- Spacer for transport. A sprocket and its fastening travel on a shaft end where a 17 mm wide bearing, part of their normal stack, is missing; this part fills its place.
- Shaft seat: 24.99 mm.
- One neighbour is a steel washer, 34 mm outside; the other is a hardened collar, 35 mm outside. Both have bores with mouths of about 26.4 mm.
- Clamped between them by an M20 x 1.5 nut; it does not turn on the shaft.
- Must slide off by hand when the stack is moved to its final shaft.
- Lightly oiled, indoors. 40,000 a year.

Its length is its one exact size: at 17 mm the collar, sprocket and nut sit just where they will with the bearing in place. So it is turned from C45 tube, parted off and faced to length, without hardening or grinding.

The bore is 25.15 mm, which leaves 0.16 mm on the seat, enough to slide off by hand. The outside is 31 mm, inside both neighbours' faces. With 0.5 mm chamfers the ring that bears on them runs from 26.4 to 30 mm, or about 160 mm², and it carries the nut's force in plain compression.

The model, in CadQuery:

```python
"""Sleeve. Fills the missing bearing's place in the stack"""

import cadquery as cq

LEAD_IN = 0.5
SLEEVE = (25.15, 31, 17)

bore, outside, length = SLEEVE

result = (
    cq.Workplane("XY")
    .circle(outside / 2)
    .extrude(length)
    .faces("<Z or >Z")
    .edges()
    .chamfer(LEAD_IN)
    .cut(cq.Workplane("XY").circle(bore / 2).extrude(length))
)
```
